- Job: seal the joint between a vacuum pump's head and its cover, and part the inlet from the exhaust within that joint.
- Cover: a recess of 85 × 43.6 mm, corner radius 3.2 mm, 0.8 mm deep. Metal meets metal around it.
- Head: flat, with two wells that must stay open. From the recess's centre, a quarter of the outline runs (2, 10.6), (5.7, 14.3), (5.7, 18.3), (32.3, 18.3), (32.3, 14), (35.5, 10.8), (39, 10.8); it is mirrored about both axes, and all its corners are rounded to a radius of 1.6 mm.
- M4 screws pass at (0, ±16.5) and (±38, ±16.5).
- Pressure difference: up to 0.09 MPa, between the wells and from the room inward.
- Clean, dry air; no grease or oil may be used. The room is at 0 to 40 °C and the head may reach an estimated 70 °C.
- It is replaced at each service, every 5,000 hours.
- Two per pump, 6,000 a year.

The recess fixes the closed height at 0.8 mm, so thickness sets the squeeze. A 1 mm sheet gives 20%, enough to seal dry.

EPDM stands the 70 °C, and its weakness, oil, is absent here. The part is one flat outline, so a steel-rule die cuts it from sheet.

- **Outside:** 84.4 × 43 mm, which leaves 0.3 mm all round in the recess. Rubber keeps its volume: a 3.2 mm web squeezed by a fifth wants to grow to 4 mm. It fills the 0.3 mm and bulges into the wells for the rest. Cut to the full recess, it could be pinched under the metal rim.
- **Openings:** they follow the wells. The web between inlet and exhaust is 4 mm wide, and those to the outer edge are at least 3.2 mm.
- **Screw holes:** 4.5 mm for M4. At least 3.3 mm of rubber lies between each hole and the nearest well, because room air can come down past the screws.

CAD program (CadQuery, mm):

```python
"""Cover gasket."""

import cadquery as cq


def four(x, y):
    return [(x, y), (-x, y), (-x, -y), (x, -y)]


M4_HOLE = 4.5
WELL = [(2, 10.6), (5.7, 14.3), (5.7, 18.3), (32.3, 18.3), (32.3, 14), (35.5, 10.8), (39, 10.8)]
GASKET_T = 1
GASKET_SEAT = (85, 43.6, 3.2)
COVER_SCREWS = [*four(38, 16.5), (0, 16.5), (0, -16.5)]


def window(half=WELL):
    """The outline of a valve room on the +X side; it passes round the cover's screws."""
    points = [(x, -y) for x, y in half] + half[::-1]
    return cq.Sketch().polygon([*points, points[0]]).vertices().fillet(1.6)


opening = cq.Workplane("XY").placeSketch(window()).extrude(GASKET_T)

gasket = (
    cq.Workplane("XY")
    .box(GASKET_SEAT[0] - 0.6, GASKET_SEAT[1] - 0.6, GASKET_T, centered=(True, True, False))
    .edges("|Z")
    .fillet(GASKET_SEAT[2])
    .faces(">Z")
    .workplane(origin=(0, 0, 0))
    .pushPoints(COVER_SCREWS)
    .hole(M4_HOLE)
    .cut(opening)
    .cut(opening.rotate((0, 0, 0), (0, 0, 1), 180))
)

result = gasket
```
